- One of two supports for the hinge that joins a tether to the back of a sewer crawler. It also leads wires from the hinge into the hull.
- Datum: the hinge axis and the crawler's middle plane; distances outward from that plane.
- The hull's flat rear face is 18 mm ahead of the axis.
- A swinging tongue fills the space to 10 mm outward. Its shoulder, 16.5 mm from the axis, swings round behind this support and reaches 17.5 mm outward.
- Hinge pin: 11.96 mm in diameter, to 16.5 mm outward, with a 6 mm bore for wires and an O-ring at 13.3 mm, about 12.6 mm across before it enters its seat.
- Hull: a 6.5 mm wire hole at 18 mm outward, level with the axis; M3 threads 10.5 mm above and below it, 7 mm deep.
- The tether swings from level to straight up.
- Pull of 750 N straight back on this support. Submerged.
- Yearly need: 240.

Load and wires share this block, so I mill it from solid stainless 304. It is 14.8 mm thick and 32 mm high, round about the hinge axis and flat against the hull.

The pin's seat is a blind 12 mm bore, 6.5 mm deep, with a cone to lead the O-ring in. The cone is 1.2 mm long and 12.8 mm wide at the mouth, so the 12.6 mm ring enters freely and is closed in at 18 degrees. A 0.5 mm chamfer at 45 degrees would be too steep, where an O-ring needs 15 to 20: its edge can nick the ring and let water in to the wires. For the same reason I have the cone's inner edge polished round. The cone ends 11.4 mm outward, so the ring at 13.3 mm seals in the straight bore. At the seat's floor an 8 mm bore goes on, and a 6 mm hole from the hull's face meets it. Wires leave the pin, turn the corner and enter the hull without seeing water. An O-ring groove round that hole seals the joint.

The pull acts nearer the middle plane than the screws, so the block pries about its outer edge, 25 mm out. The two M3 screws together see 750 x 11.7 / 7 = 1,250 N, about 125 MPa each. Their heads sit in counterbores from the rear, about 11 mm deep. The inner face stands 0.2 mm off the tongue, so the hinge swings freely.

CAD program (CadQuery, mm):

```python
"""Hinge cheek. z runs outward along the hinge, x toward the hull."""

import cadquery as cq

REAR = -300
HINGE_X = -318
CHEEK_Y = (10.2, 25)
CHEEK_SCREWS = (-10.5, 10.5)
WIRE_Y = 18
RING_LEAD, RING_FLARE = 1.2, 0.4  # length and rise of the lead-in for a radial O-ring, ISO 3601-2
CLEAR = {1.6: 1.8, 2: 2.4, 2.5: 2.9, 3: 3.4, 4: 4.5, 5: 5.5, 6: 6.6}

HEEL = HINGE_X - REAR  # -18; the hull's face lies at x = -HEEL

inner, outer = CHEEK_Y
cheek = (
    cq.Workplane("XY", origin=(0, 0, inner))
    .moveTo(-HEEL, -16)
    .lineTo(-HEEL, 16)
    .lineTo(0, 16)
    .threePointArc((-16, 0), (0, -16))
    .close()
    .extrude(outer - inner)
)

bore = (
    cq.Workplane("XZ", origin=(0, 0, inner))
    .polyline([(0, 0), (6 + RING_FLARE, 0), (6, RING_LEAD), (6, 6.5), (4, 6.5), (4, 12), (0, 12)])  # the cone's inner edge is polished round
    .close()
    .revolve(360, (0, 0, 0), (0, 1, 0))
)

hull_face = cq.Workplane("YZ", origin=(-HEEL, 0, WIRE_Y))
wire_hole = hull_face.circle(6 / 2).extrude(HEEL)
ring = hull_face.circle(11.6 / 2).circle(7.4 / 2).extrude(-1.15)

screws = cq.Workplane("YZ", origin=(-16, 0, WIRE_Y)).pushPoints([(y, 0) for y in CHEEK_SCREWS])
screw_heads = screws.circle(3).extrude(15)
screw_holes = screws.circle(CLEAR[3] / 2).extrude(16 - HEEL)

result = cheek.cut(bore).cut(wire_hole).cut(ring).cut(screw_heads).cut(screw_holes)
```
